- Job: joins a front and a rear corner post of a machine frame, one low and one high on each side. Lengths count from the rail's middle, plus toward the front.
- Posts: 50 mm square, with facing sides at −428 and +428.
- Outer face: a side skin, three M5 screws at −300, 0 and +300, at mid-height.
- Inner face, upper rails: hanging plates with M5 screws at +160 and +200 on both sides. The left rail has more at −370, −200 and −160.
- Inner face, lower rails: small tabs 30 wide at ±365, level with the top.
- A 50 mm cross tube meets the inner face at −20 and brings up to 1,000 N down.
- No access to the inside after welding.
- 80 a year, painted with the frame.

One piece should serve all four places, left and right. I use 50 × 50 × 3 tube in S235, sawn to 856 mm to fit between the posts.

With 1,000 N near the middle and the ends taken as free to turn, bending is 214 N m. On a section modulus of 7,900 mm³ that's 27 MPa, and the sag is 0.3 mm. Welded ends bring the sag down further.

All screw holes lie at mid-height of the side faces, on the neutral axis, so they hardly weaken the rail. They are 7 mm with a 9 mm countersink, for blind rivet nuts that sit flush under the sheets.

The hanging plates use different positions on the two sides. I mirror the whole inner pattern to ±160, ±200 and ±370, so that a rail turned end for end still fits. Some holes stay empty, but one drill jig does everything.

The model, in CadQuery:

```python
"""Side rail."""

import cadquery as cq

RIVET_HOLE = 7
RIVET_HEAD = 9
DEPTH = 1000
MIDDLE = DEPTH / 2
RECESS = 22  # the frame lies so far behind the skins' end faces
TUBE, TUBE_WALL, TUBE_R = 50, 3, 5
SKIN_HOLES_Y = (200, MIDDLE, 800)
HANGER_HOLES_Y = (130, 300, 340)
X = (1, 0, 0)
Y = (0, 1, 0)
NX = (-1, 0, 0)
SIDES = (1, -1)


def both(*values):
    return [side * value for side in SIDES for value in values]


def riveted(body, plane, places):
    """Countersunk holes in the tube's wall for rivet nuts."""
    return (
        body.copyWorkplane(cq.Workplane(plane))
        .pushPoints(places)
        .cskHole(RIVET_HOLE, RIVET_HEAD, 90, depth=TUBE_WALL)
    )


def tube(length):
    inside = TUBE - 2 * TUBE_WALL
    bore = cq.Workplane("XY").box(inside, length, inside).edges("|Y").fillet(TUBE_R - TUBE_WALL)
    return cq.Workplane("XY").box(TUBE, length, TUBE).edges("|Y").fillet(TUBE_R).cut(bore)


rail = tube(2 * (MIDDLE - RECESS - TUBE))
rail = riveted(rail, cq.Plane((TUBE / 2, 0, 0), Y, X), [(y - MIDDLE, 0) for y in SKIN_HOLES_Y])
rail = riveted(rail, cq.Plane((-TUBE / 2, 0, 0), Y, NX), [(y, 0) for y in both(*(MIDDLE - y for y in HANGER_HOLES_Y))])

result = rail
```
